Please design the base of our welding robot, the fixed piece between pedestal and waist reducer. Datum: centre of the foot face, z up, y to the rear.

- Below: a flat plate, 346 mm square and centred on the axis, with M16 threads on a 230 mm square.
- Above, at z = 222: the reducer's case, with a 182 mm spigot 15 deep and twelve M10 screws on a 218 circle, the first at 15°.
- Behind, at y = 215: a connector plate, x ±85, z 27 to 193, with M5 screws at x ±77, z 36, 110 and 184. Its fittings reach inward over x ±66, z 39 to 174, and carry 200 V.
- Two M5 earth points on that face at z = 10, x = −10 and 80.
- An 8 mm mastering pin from above at x 70, y 120, z 200.

An 18 mm cable bundle runs from the plate to the axis and up through the reducer. Worst loads are 1,225 N m about z and 3,500 N m of tilt. We need 400 a year.

The base has to carry tilt down to four bolts and leave its middle free for cables. A hollow cone does both, with a box on its back for the connectors. I cast it in iron, upright round one core, since weight is welcome here and 400 a year suits sand moulds.

The cone tapers from 281 to about 252 mm across, with walls of about 9 mm. Its top is a 32 mm thick ring, so the M10 threads can be 20 mm deep and stay blind. In the worst tilt the most loaded of those screws sees 4 × 3,500 / (12 × 0.218) = 5.4 kN, and a foot bolt under the arm's diagonal 3,500 / (√2 × 0.23) = 10.8 kN.

The foot is 283 mm square and 18 mm thick, spot-faced to 16 under the bolts. The rear opening, 136 × 144 mm, clears the fittings and leaves a rim for the plate's screws. Foot, reducer seat and connector face are milled, and the spigot bore is 17 mm deep so that the case seats on its flange.

At the rear the box has a cast floor of its own. Its hollow runs back to y = 200, but the pedestal's plate ends at y = 173, and without a floor that would leave a slot of 27 × 164 mm where fingers and spatter could get in to the 200 V wiring. The floor is 9 mm thick, runs from y = 160 to the rear wall and is milled flush with the foot, so it laps the plate by 13 mm. In front of it the hollow stays open below, and there the core stands in the mould.

CAD program (FreeCAD, mm):

```python
"""Base."""

import math
import FreeCAD as App
import Part
from FreeCAD import Vector

STOCK, DRAFT, LEAD_IN = 3, 1.2, 0.5
PITCH = {3: 0.5, 4: 0.7, 5: 0.8, 6: 1, 8: 1.25, 10: 1.5, 12: 1.75, 16: 2}
CLEAR = {3: 3.4, 4: 4.5, 5: 5.5, 6: 6.6, 8: 9, 10: 11, 12: 13.5, 16: 18}


def point(side, level, u=0, v=0):
    return Vector(*{"X": (level, u, v), "Y": (u, level, v), "Z": (u, v, level)}[side[-1]])


def sign(side):
    return -1 if side[0] == "-" else 1


def seat(side, level, u=0, v=0):
    """A place on a face: z looks out of the face."""
    return App.Placement(point(side, level, u, v), App.Rotation(Vector(0, 0, 1), point(side, sign(side))))


def polar(r, angle):
    return r * math.cos(math.radians(angle)), r * math.sin(math.radians(angle))


def circle_of(count, pcd, start=0):
    return [polar(pcd / 2, start + 360 * k / count) for k in range(count)]


def grid(us, vs):
    return [(u, v) for u in us for v in vs]


def oblong(u0, u1, v0, v1, r=0):
    return [(u0, v0, r), (u1, v0, r), (u1, v1, r), (u0, v1, r)]


def outline(axis, level, corners):
    """The wire of a polygon (u, v) or (u, v, corner radius), square to an axis."""
    spots = [Vector(c[0], c[1], 0) for c in corners]
    turns = []
    for k, c in enumerate(corners):
        p, r = spots[k], c[2] if len(c) > 2 else 0
        a = (p - spots[k - 1]).normalize()
        b = (spots[(k + 1) % len(spots)] - p).normalize()
        half = a.getAngle(b) / 2
        middle = p + (b - a).normalize() * (r / math.cos(half) - r) if r else p
        turn = (p - a * (r * math.tan(half)), middle, p + b * (r * math.tan(half)))
        turns.append([point(axis, level, q.x, q.y) for q in turn])
    edges = []
    for before, turn in zip(turns[-1:] + turns, turns):
        edges.append(Part.LineSegment(before[2], turn[0]).toShape())
        if (turn[2] - turn[0]).Length > 1e-6:
            edges.append(Part.Arc(*turn).toShape())
    return Part.Wire(edges)


def slab(axis, corners, start, end):
    """An outline extruded along an axis from one level to another."""
    return Part.Face(outline(axis, start, corners)).extrude(point(axis, end - start))


def drafted(u0, u1, v0, v1, r, start, end):
    """An upright block with round corners that narrows upwards by the draft."""
    d = (end - start) * math.tan(math.radians(DRAFT))
    foot = outline("Z", start, oblong(u0, u1, v0, v1, r))
    head = outline("Z", end, oblong(u0 + d, u1 - d, v0 + d, v1 - d, r - d))
    return Part.makeLoft([foot, head], True, True)


def spun(corners):
    """A section (radius, level) revolved about Z."""
    return Part.Face(outline("Y", 0, corners)).revolve(Vector(0, 0, 0), Vector(0, 0, 1), 360)


def facing(side, level, u0, u1, v0, v1):
    """A milled face, open on all sides."""
    return slab(side[-1], oblong(u0, u1, v0, v1), level, level + sign(side) * 3 * STOCK)


def pocket(side, top, level, u0, u1, v0, v1, r=10.5):
    return slab(side[-1], oblong(u0, u1, v0, v1, r), level, top)


def hole_section(d, depth, kind, pitch):
    """Half the section of one hole, down from its mouth."""
    r = d / 2
    if kind == "sunk":
        return [(0, 0), (r, 0), (r, -depth), (0, -depth - 0.6 * r)]
    if kind in ("drill", "flat"):
        return [(0, 0), (r, 0), (r, -depth), (0, -depth)]
    core, deep = (r - pitch / 2, depth + 2.5 * pitch) if kind == "tap" else (r - 0.1, depth + 1)
    return [(0, 0), (r, 0), (r, -depth), (core, -depth), (core, -deep), (0, -deep - core * math.tan(math.radians(20)))]


def holes(side, top, spots, d, depth, kind="drill", pitch=0):
    hole = spun(hole_section(d, depth, kind, pitch))
    return Part.makeCompound([hole.transformed(seat(side, top, *spot).toMatrix()) for spot in spots])


def tapped(side, top, spots, d, depth):
    return holes(side, top, spots, d, depth, "tap", PITCH[d])


def fixture_holes(side, top, spots, depth):
    """Sunk holes by which a casting is screwed to the mill's fixture."""
    return [holes(side, top, spots, CLEAR[6], depth), holes(side, top, spots, 16, 12, "sunk")]


J1_PCD, J1_COUNT, J1_SPIGOT = 218, 12, 182

FOOT_BOLTS = grid((-115, 115), (-115, 115))
BASE_BONDS = [(-10, 10), (80, 10)]
BASE_HALF, BASE_FOOT, BOLT_SEAT, BASE_TOP, BASE_BACK = 141.5, 18, 16, 222, 215
PLATE_SCREWS = grid((-77, 77), (36, 110, 184))
BOX_TOP, J1_ZERO_AT = 200, (70, 120)  # at J1's zero a mastering pin drops through the turret into the connector box's top
BASE_FIXTURE = fixture_holes("+Z", BASE_TOP + STOCK, circle_of(6, 206), 36)
BASE_CUTS = [
    facing("-Z", 0, -145, 145, -145, 225),
    pocket("-Z", 0, 4, -50, 50, -160, -130),  # relief between the front feet
    facing("+Z", BASE_TOP, -130, 130, -135, 130),
    spun([
        (0, 205),
        (J1_SPIGOT / 2, 205),
        (J1_SPIGOT / 2, BASE_TOP - LEAD_IN),
        (J1_SPIGOT / 2 + LEAD_IN, BASE_TOP),
        (0, BASE_TOP),
    ]),
    tapped("+Z", BASE_TOP, circle_of(J1_COUNT, J1_PCD, 180 / J1_COUNT), 10, 20),
    holes("+Z", BASE_FOOT + 1, FOOT_BOLTS, 32, BASE_FOOT + 1 - BOLT_SEAT, "flat"),
    holes("+Z", BOX_TOP, [J1_ZERO_AT], 8, 6, "ream"),
    holes("-Z", 0, FOOT_BOLTS, CLEAR[16], BASE_FOOT),
    facing("+Y", BASE_BACK, -95, 95, -5, 205),
    pocket("+Y", BASE_BACK, BASE_BACK - 21, -68, 68, 36, 180),
    tapped("+Y", BASE_BACK, PLATE_SCREWS + BASE_BONDS, 5, 11),
]


def base_skin():
    skin = spun([(0, 10), (140.5, 10), (126, BASE_TOP + STOCK, 7), (0, BASE_TOP + STOCK)])
    skin = skin.cut(slab("X", [(-160, 5), (-132, 5), (-128, 230), (-160, 230)], -80, 80))  # the pointed flat on the front
    # boss for a waist stop, which a robot with the full turn goes without
    height = BASE_TOP - 2 - 120
    boss = Part.makeCone(16, 16 - height * math.tan(math.radians(DRAFT)), height, Vector(0, -113.8, 120))
    foot = drafted(-BASE_HALF, BASE_HALF, -BASE_HALF, BASE_HALF, 20, -STOCK, BASE_FOOT)
    box = drafted(-91, 91, 40, BASE_BACK + 6, 10, -STOCK, BOX_TOP)
    box = box.makeFillet(5, [e for e in box.Edges if e.CenterOfMass.z > BOX_TOP - 0.01])
    return skin.fuse(boss).fuse(foot).fuse(box).removeSplitter()


def base_room():
    room = spun([(0, -STOCK), (132, -STOCK), (119, 190, 10), (85, 190), (84, 245), (0, 245)])
    room = room.cut(slab("X", [(-160, -5), (-124, -5), (-120, 230), (-160, 230)], -80, 80))
    room = room.fuse(drafted(-82, 82, 45, BASE_BACK - 15, 12, -STOCK, 188)).removeSplitter()
    # the box's floor, where it stands out behind the pedestal's plate
    return room.cut(slab("X", [(160, -5), (210, -5), (210, 9), (160.3, 9)], -90, 90))


base = base_skin().cut(base_room())
for tool in BASE_FIXTURE + BASE_CUTS:
    base = base.cut(tool)

result = base.removeSplitter()
Part.show(result)
```
